On the inside of each shoulder cheek of a desktop robot arm we want a tie point for leads or cord, ahead of the pivot. The same piece should screen the inner side of the pivot bearing.

Take the pivot axis and the cheek's inner face as datum, with x forward and y up.
- The cheek has M2.5 threads at (−28.5, −8) and (−10, −26.5) mm. Its nose is a 16 mm radius round the pivot.
- The bearing's hole in the cheek is 19 mm across.
- A 12.4 mm spacer turns through the middle.
- Out to 17 mm radius, screw heads and a pulley hub turn 2.2 mm from the cheek's face.
- Ahead of the pivot, the upper arm swings past the left cheek 3.9 mm from its inner face.
- The eye must pass a 2.5 mm cable tie and lie clear of the nose.

Only light hand pulls act on it. Two go in each arm, 2,000 a year, and one shape should serve both cheeks.

With 2.2 mm of room at the pivot, the piece has to be thin and flat there. I laser-cut it from 1.52 mm 5052 sheet, which leaves about 0.7 mm to the turning parts. Being flat, it fits either cheek.

A 28 mm disc covers the 19 mm bearing hole and rests on the cheek around it. Its 15 mm bore clears the turning spacer by 1.3 mm all round. Two tapering legs run from the disc to the screws. These lie more than 28 mm from the pivot, so their heads stay outside the circle of the turning parts.

The eye is on a 7 mm wide arm that reaches 32 mm forward, twice the radius of the cheek's nose. Its slot is 8.5 × 2.5 mm, which passes the tie and leaves 2.25 mm of metal around it. On the left cheek the upper arm passes the eye with 2.4 mm to spare. That is room for the tie's strap only, so its head and the leads must lie on the plate's outer side there, ahead of the nose.

The part in CadQuery (millimetres):

```python
"""Eyelet plate."""

import math
import cadquery as cq

SHEET = 1.52
CLEAR_M25 = 2.7
EYELET_HOLES = [(-28.5, -8), (-10, -26.5)]  # from the shoulder axis
EYELET_L, EYELET_W, EYELET_RISE = 32, 7, 1.5
SPACER_D = 12.4


def polar(radius, angle, centre=(0, 0)):
    return (centre[0] + radius * math.cos(math.radians(angle)), centre[1] + radius * math.sin(math.radians(angle)))


def leg(a, ra, b, rb):
    """Two circles and what lies between their outer tangents."""
    way = math.degrees(math.atan2(b[1] - a[1], b[0] - a[0]))
    spread = math.degrees(math.acos((ra - rb) / math.dist(a, b)))
    return (
        cq.Workplane("XY")
        .moveTo(*polar(ra, way - spread, a))
        .lineTo(*polar(rb, way - spread, b))
        .threePointArc(polar(rb, way, b), polar(rb, way + spread, b))
        .lineTo(*polar(ra, way + spread, a))
        .threePointArc(polar(ra, way + 180, a), polar(ra, way - spread, a))
        .close()
        .extrude(SHEET)
    )


eye = EYELET_L - EYELET_W / 2

plate = cq.Workplane("XY").center(eye / 2, EYELET_RISE).slot2D(eye + EYELET_W, EYELET_W).extrude(SHEET)
for hole in EYELET_HOLES:  # the two legs
    plate = plate.union(leg((0, 0), 14, hole, 4))

slot = cq.Workplane("XY").center(eye - 3, EYELET_RISE).slot2D(6 + 2 * 1.25, 2 * 1.25).extrude(SHEET)
spacer = cq.Workplane("XY").circle(SPACER_D / 2 + 1.3).extrude(SHEET)
screws = cq.Workplane("XY").pushPoints(EYELET_HOLES).circle(CLEAR_M25 / 2).extrude(SHEET)

result = plate.cut(slot).cut(spacer).cut(screws)
```
